- Closes the lower end of a single-acting lift cylinder, feeds it with oil and stands it on a steel bar. Datum: cylinder axis, top face of that bar.
- The barrel, 40 mm bore and 50 mm outside, starts 115 mm up and is joined for good.
- The piston comes down to 130 mm and rests there.
- A burst valve with an M14 × 1.5 thread, 12 mm long, enters from the front at 96 mm. Its sealing face lies 22 mm from the axis.
- The bar has a 20 mm pocket, 7 mm deep. Through its middle an M10 screw rises to 15 mm above the datum.
- Pressure: up to 160 bar, which is 20 kN.
- 600 a year.

Everything here lies on one axis except the oil port, so the part is turned from 50 mm bar in S355, which welds well to the barrel.

At the top a spigot of 39.9 mm, 15 mm long, centres the barrel. The body has the barrel's outside diameter, so one seam runs round flush. If the piston is driven against the upper stop, that seam is pulled with 20 kN over about 707 mm² of wall: 28 MPa when welded through. The spigot's end is also the piston's lower stop.

A flat milled 3 mm deep gives the valve a square face. Behind it is an M14 × 1.5 port, 17 mm deep. An 8 mm way leads on to the axis and meets another from the top.

Below, a 19.9 mm pilot, 6 mm long, locates the base without bottoming in the pocket. The M10 thread is 28 mm deep and stays 67 mm short of the oil.

CAD program (CadQuery, mm):

```python
"""Cylinder base."""

import cadquery as cq

BORE = 40
BARREL_D = 50
BASE_H, BASE_SPIGOT, BASE_PILOT, PORT_Z, PORT_FLAT, PORT_D = 115, 15, (20, 6), 96, 22, 14
PORT_FLAT_W = 24
PORT_DEPTH = 17
OIL_WAY_D = 8
BASE_TAP = 28

r, spigot_r, pilot_r, top = BARREL_D / 2, BORE / 2 - 0.05, BASE_PILOT[0] / 2 - 0.05, BASE_H + BASE_SPIGOT
section = [(0, -BASE_PILOT[1]), (pilot_r - 1, -BASE_PILOT[1]), (pilot_r, 1 - BASE_PILOT[1]), (pilot_r, 0), (r, 0), (r, BASE_H), (spigot_r, BASE_H), (spigot_r, top - 1), (spigot_r - 1, top), (0, top)]
base = cq.Workplane("XZ").polyline(section).close().revolve(360, (0, 0, 0), (0, 1, 0))

port = cq.Workplane("XZ", origin=(0, -PORT_FLAT, PORT_Z))
base = (
    base.cut(port.rect(BARREL_D, PORT_FLAT_W).extrude(10))
    .cut(port.circle(PORT_D / 2).extrude(-PORT_DEPTH))  # oil port M14 x 1.5, ISO 9974
    .cut(port.circle(OIL_WAY_D / 2).extrude(-(PORT_FLAT + OIL_WAY_D / 2)))
)

oil_way = cq.Workplane("XY", origin=(0, 0, top)).circle(OIL_WAY_D / 2).extrude(-(top - PORT_Z + OIL_WAY_D / 2))
tap = cq.Workplane("XY", origin=(0, 0, -BASE_PILOT[1])).circle(10 / 2).extrude(BASE_TAP)

result = base.cut(oil_way).cut(tap)
```
